A robot's hand hangs on this small joint piece, which lets it roll 50 degrees and pitch 35 degrees each way about two axes that meet in one point. From that point, the forearm's prongs have their inner faces 15 mm to either side along the roll axis, and hold 4 mm steel pins that reach inward to 5 mm. Along the pitch axis, one 4 mm pin runs right across between the cheeks of the hand's fork, 5.3 mm to either side. The wrist's push links and a 3 kg load press on the joint with up to 490 N. The load may twist it with 3 N m, and a jammed hand with 15. Nobody oils it. We need 100 a year.

There is no room for separate bushes round 4 mm pins in a fork 10.6 mm wide, so the piece is its own bearing. Phosphor bronze runs on steel pins with little care, but not dry: as nobody oils the joint later, all three bores must be packed with grease when the pins go in. I mill the whole cross from it and nickel-plate it with the bores plugged, so that the pins run on bare bronze and keep their play.

It is a bar 10 mm square and 29.6 mm long, which leaves 0.2 mm at each prong and 0.3 mm at each cheek. The pitch pin goes right through. The roll bores come in 10.5 mm from each end, enough for the pins, and stop 2.3 mm before the cross bore, so all three pins share one level without meeting.

On 4 x 10 mm, 490 N press with 12 MPa. A twist of 3 N m adds about 45 MPa at the mouths of the pitch bore, which is fair for slow swings. A jam at 15 N m would reach some 225 MPa and bruise them. That is the weak spot I accept for so slim a wrist.

The part in build123d (millimetres):

```python
"""Wrist cross."""

import math
from build123d import *

RUN = 0.06
LEAD = 0.5  # lead-in chamfer
ADD = Mode.ADD
CUT = Mode.SUBTRACT
X = Vector(1, 0, 0)
Z = Vector(0, 0, 1)
FAR = 400


def facing(origin, way, x_dir=None):
    """A plane whose z points along way."""
    return Plane(origin, x_dir or (X if abs(Vector(way).X) < 0.9 else Z), way)


def outline(*corners):
    """A polygon through (u, v) corners; a third number rounds that corner."""
    points = [Vector(*c[:2]) for c in corners]
    edges, ends = [], []
    for k, corner in enumerate(corners):
        p = points[k]
        if len(corner) < 3 or not corner[2]:
            ends.append((p, p))
            continue
        a, b = (points[k - 1] - p).normalized(), (points[(k + 1) % len(points)] - p).normalized()
        half = math.acos(a.dot(b)) / 2
        reach = corner[2] / math.tan(half)
        ends.append((p + a * reach, p + b * reach))
        edges.append(Edge.make_three_point_arc(p + a * reach, p + (a + b).normalized() * corner[2] * (1 / math.sin(half) - 1), p + b * reach))
    edges += [Edge.make_line(a[1], b[0]) for a, b in zip(ends, ends[1:] + ends[:1]) if (a[1] - b[0]).length > 1e-6]
    face = Face(Wire(edges))
    return face if face.normal_at().Z > 0 else -face


def rect(u0, u1, v0, v1, r=0):
    return outline((u0, v0, r), (u1, v0, r), (u1, v1, r), (u0, v1, r))


def disc(d, centre=(0, 0)):
    return Face(Wire.make_circle(d / 2, Plane((*centre, 0))))


def pad(sketch, plane, start, end, mode=ADD):
    """Extrudes a sketch, or several, drawn on plane, from start to end along its normal."""
    faces = [face for item in (sketch if isinstance(sketch, list) else [sketch]) for face in item.faces()]
    low, high = sorted((start, end))
    return extrude([plane.offset(low) * face for face in faces], amount=high - low, dir=plane.z_dir, mode=mode)


def along_x(sketch, x0, x1, mode=ADD):
    """The sketch is in (y, z)."""
    return pad(sketch, Plane.YZ, x0, x1, mode)


def along_y(sketch, y0, y1, mode=ADD):
    """The sketch is in (x, z)."""
    return pad(sketch, Plane.XZ, -y0, -y1, mode)


def turned(*profile, on=Plane.XY, mode=ADD):
    """Revolves a closed profile of (diameter, z) about z of each plane; a third number chamfers that corner."""
    points = [Vector(p[0] / 2, p[1]) for p in profile]
    corners = []
    for k, p in enumerate(points):
        size = profile[k][2] if len(profile[k]) > 2 else 0
        corners += [p + (q - p).normalized() * size for q in (points[k - 1], points[(k + 1) % len(points)])] if size else [p]
    section = Plane.XZ * outline(*[(c.X, c.Y) for c in corners])
    solid = revolve(section, Axis.Z, mode=Mode.PRIVATE)
    return add([plane.location * solid for plane in (on if isinstance(on, list) else [on])], mode=mode)


def bore(d, depth, on, lead=LEAD, above=0):
    """A flat-bottomed bore from the plane into -z, with a lead-in."""
    mouth = [(d + 2 * lead, above)] if above else []
    turned((0, above), *mouth, (d + 2 * lead, 0), *([(d, -lead)] if lead else []), (d, -depth), (0, -depth), on=on, mode=CUT)


def one(part):
    """The finished piece, as a single solid."""
    (solid,) = part.solids()
    return solid


WRIST_PRONG = (15, 21)
WRIST_PIN = 4
CROSS_HALF = 5

half = WRIST_PRONG[0] - 0.2
with BuildPart() as cross:
    along_x(rect(-CROSS_HALF, CROSS_HALF, -CROSS_HALF, CROSS_HALF, 2), -half, half)
    along_y(disc(WRIST_PIN + RUN), -FAR, FAR, CUT)
    bore(WRIST_PIN + RUN, 10.5, [facing((side * half, 0, 0), X * side) for side in (1, -1)], 0)

result = one(cross.part)
```
